Please design the outer wall of a small gearbox that hangs under a robot's deck. Datum: wheel axle on the robot's centre plane; x rear, y up, z outboard, in mm.

The frame inside offers 2.2 pegs at (-11.5, 14.2), (20.8, -7) with shoulders at z = 25.6, and posts for 2.9 screws at (±11.5, -6.5), (20.8, 14.2), ending at z = 22.6. You carry an axle bush, body 5.06 x 2.2, flange inboard against z = 25.6, and a 3.5 shaft at (9.6, 7.2) ending at z = 25.5; its last gear ends at z = 21.3. You also keep a motor in open cradles: axis y = 7.2, z = 11.1, end bosses 6 across at x = 23.4 and 10 across at x = 50.

The deck is at y = 19.5; an M3 screw at x = 5, z = 31 hangs you from it through a 6 long spacer. Wheel torque reaches 0.25 N m, and pulling the wheel off loads the bush outward with 60 N. The tyre starts at z = 40. Pupils want to see the gears. Tools open along z; 1,000 a year.

The tool may only open along z, so I make this an ABS wall, 1.6 mm thick, with everything standing on its two faces. The mounting ear would normally need a side core for its vertical screw hole. I leave that hole open toward the outboard edge instead, and two gussets stiffen the ear from below.

The screw alone would let the gearbox rock under wheel torque. Two lugs, 5 mm long at x = -11 and 44, reach up to the deck and take it. Screw bosses 3 mm deep meet the frame's posts; the two low ones stand either side of the axle and hold the wall when a wheel is pulled off.

A 6.4 mm boss runs in to z = 21.4, 0.1 mm from the last gear. Its hole is blind and closes 0.1 mm beyond the shaft, so the shaft is trapped without a clip. Two fingers, 5 mm wide, stop 0.05 mm from the motor's end bosses and shut it in its cradles. An opening of 6.2 x 12 mm in front of the axle shows the teeth of the outermost gear there.

The part in CadQuery (millimetres):

```python
"""Left case."""

import cadquery as cq

DRAFT = 0.5
M3_CLEAR = 3.2
PLATE_Z = 37.5
TYRE_D = 36
AXLE_Z = TYRE_D / 2
STEP_L = 7.1
END_PLAY = 0.1
FINAL_L = 4.2
CROSS_SHAFT_L = 24.5
CROSS_HOLE_D = 3.55
EYELET_SEAT_D = 5
EYELET_L = 2.2
EYELET_FLANGE_T = 0.5
GEAR_SPACER_L = 3.1
CHAMFER = 0.3
MOTOR_L = 25
MOTOR_NOSE_D = 6
MOTOR_TAIL_D = 10
MOTOR_X, MOTOR_Y, MOTOR_PLAY = 24.2, 11.1, 0.1
CROSS = (9.6, 7.2)  # 12 from the axle
CASE_FRONT, CASE_STEP, CASE_REAR, CASE_LOW, CASE_HIGH, CASE_R = -15, 24.5, 50.8, -10, 17.6, 2
TAIL_LOW, TAIL_HIGH, NECK_LOW, NECK_END = -0.5, 15, 3.5, 33
FRAME_HALF, WALL_IN, WALL_T, RIB_T, RIM_H = 1, 25.6, 1.6, 1.5, 1.2
RESTS_X, REST_L = (-11, 44), 5  # two lugs on each case bear on the plate and take the wheels' torque
SIGHT_AT, SIGHT_SIZE = (-8.2, 3), (6.2, 12)
LOW_SCREWS = ((-11.5, -6.5), (11.5, -6.5))  # a screw on each side of the axle holds the case when a wheel is pulled off
SCREW_POSTS, SCREW_POST_D, SCREW_BOSS_L = (*LOW_SCREWS, (20.8, 14.2)), 6.4, 3
PEG_POSTS = ((-11.5, 14.2), (20.8, -7))
PEG_D = 2.2
PEG_PLAY = 0.1
AXLE_BOSS_D = 7.6
AXLE_BOSS_END = 6
CROSS_BOSS_D = 6.4
FINGER_W = 5
EAR_X, EAR_Y, EAR_END, EAR_W, EAR_T, GUSSET_T, GUSSET_H = 5, 31, 35.5, 11, 2.5, 1.2, 5
SPACER_L = 6
WALL_OUT = WALL_IN + WALL_T
REST_TOP = PLATE_Z - AXLE_Z
EAR_TOP = REST_TOP - SPACER_L
FIRST_STEP_AT = AXLE_BOSS_END + EYELET_FLANGE_T + GEAR_SPACER_L + 2 * END_PLAY
SECOND_STEP_AT = FIRST_STEP_AT + FINAL_L + 2 * END_PLAY


def lead_in(bore, z=0.0, way=1, depth=CHAMFER, wider=CHAMFER):
    """The cone at the mouth of a bore that runs from z along way."""
    return cq.Solid.makeCone(bore / 2 + wider, bore / 2, depth, cq.Vector(0, 0, z), cq.Vector(0, 0, way))


CRADLES = ((MOTOR_X - MOTOR_PLAY - RIB_T / 2, MOTOR_NOSE_D), (MOTOR_X + MOTOR_L + MOTOR_PLAY + RIB_T / 2, MOTOR_TAIL_D))


def case_lead_ins():
    """For the eyelet and the pegs."""
    return [lead_in(EYELET_SEAT_D, WALL_IN), *[lead_in(PEG_D + PEG_PLAY, WALL_IN).translate(cq.Vector(*p, 0)) for p in PEG_POSTS]]


inside = cq.Plane((0, 0, WALL_IN), (1, 0, 0), (0, 0, 1))
outside = cq.Plane((0, 0, WALL_OUT), (1, 0, 0), (0, 0, 1))
boss_end = SECOND_STEP_AT + STEP_L + END_PLAY

half, drop = EAR_W / 2, EAR_T + GUSSET_H
ear = (
    cq.Workplane("XY", origin=(EAR_X, EAR_TOP, WALL_OUT))
    .polyline([(-half, -drop), (-half + GUSSET_T, -drop), (-half + GUSSET_T, -EAR_T), (half - GUSSET_T, -EAR_T),
               (half - GUSSET_T, -drop), (half, -drop), (half, 0), (-half, 0)])
    .close()
    .extrude(EAR_END - WALL_OUT, taper=DRAFT)
)
under = EAR_TOP - EAR_T
ear = ear.cut(
    cq.Workplane("YZ", origin=(EAR_X, 0, 0))
    .polyline([(under - GUSSET_H, WALL_OUT + RIM_H), (under - 0.5, EAR_END), (under - GUSSET_H, EAR_END)])
    .close()
    .extrude(EAR_W, both=True)
)
ear_slot = cq.Workplane("XZ", origin=(EAR_X, 0, EAR_Y))
ear = ear.cut(ear_slot.circle(M3_CLEAR / 2).extrude(-CASE_HIGH))
ear = ear.cut(
    cq.Workplane("XZ", origin=(EAR_X, 0, EAR_Y))
    .polyline([(-M3_CLEAR / 2, 0), (M3_CLEAR / 2, 0), (M3_CLEAR / 2 + 0.1, EAR_END - EAR_Y), (-M3_CLEAR / 2 - 0.1, EAR_END - EAR_Y)])
    .close()
    .extrude(-CASE_HIGH)
)

wall = (
    cq.Workplane(inside)
    .polyline([(CASE_FRONT, CASE_LOW), (CASE_STEP, CASE_LOW), (CASE_STEP, NECK_LOW), (NECK_END, NECK_LOW), (NECK_END, TAIL_LOW),
               (CASE_REAR + 0.5, TAIL_LOW), (CASE_REAR + 0.5, TAIL_HIGH), (CASE_STEP + 3, TAIL_HIGH), (CASE_STEP, CASE_HIGH), (CASE_FRONT, CASE_HIGH)])
    .close()
    .extrude(WALL_T)
)
rests = (
    cq.Workplane(inside)
    .pushPoints([(x, (REST_TOP + TAIL_HIGH) / 2) for x in RESTS_X])
    .rect(REST_L, REST_TOP - TAIL_HIGH)
    .extrude(WALL_T)
)
sight = (
    cq.Workplane(inside)
    .pushPoints([SIGHT_AT])
    .rect(*SIGHT_SIZE)
    .extrude(WALL_T)
    .edges("|Z")
    .fillet(CASE_R)
)
case = wall.union(rests).edges("|Z").fillet(CASE_R / 3).cut(sight)

case = case.union(
    cq.Workplane(outside)
    .pushPoints([(CASE_FRONT + RIB_T / 2, SIGHT_AT[1])])
    .rect(RIB_T, SIGHT_SIZE[1] + CASE_R)
    .extrude(RIM_H)
)
case = case.union(
    cq.Workplane(outside)
    .pushPoints([(CASE_STEP - RIB_T / 2, 1)])
    .rect(RIB_T, 2 * -CASE_LOW - CASE_R)
    .extrude(RIM_H)
)
case = case.union(cq.Workplane(inside).circle(AXLE_BOSS_D / 2).extrude(EYELET_L))
case = case.union(ear)
case = case.union(cq.Workplane(inside).pushPoints(SCREW_POSTS).circle(SCREW_POST_D / 2).extrude(-SCREW_BOSS_L, taper=DRAFT))
case = case.union(cq.Workplane(inside).pushPoints([CROSS]).circle(CROSS_BOSS_D / 2).extrude(boss_end - WALL_IN, taper=DRAFT))
for x, boss_d in CRADLES:  # fingers that keep the motor in its cradles
    case = case.union(
        cq.Workplane(inside)
        .pushPoints([(x, CROSS[1])])
        .rect(RIB_T, FINGER_W)
        .extrude(MOTOR_Y + (boss_d + MOTOR_PLAY) / 2 - WALL_IN, taper=DRAFT)
    )

case = case.cut(
    cq.Workplane("XY", origin=(*CROSS, FRAME_HALF + CROSS_SHAFT_L + END_PLAY))
    .circle(CROSS_HOLE_D / 2)
    .extrude(-WALL_IN)
)
case = case.cut(lead_in(CROSS_HOLE_D, boss_end).translate(cq.Vector(*CROSS, 0)))
case = case.cut(
    cq.Workplane(outside)
    .circle(EYELET_SEAT_D / 2)
    .pushPoints(SCREW_POSTS)
    .circle(M3_CLEAR / 2)
    .pushPoints(PEG_POSTS)
    .circle((PEG_D + PEG_PLAY) / 2)
    .extrude(WALL_T + SCREW_BOSS_L, both=True)
)
for cone in case_lead_ins():
    case = case.cut(cone)

result = case
```
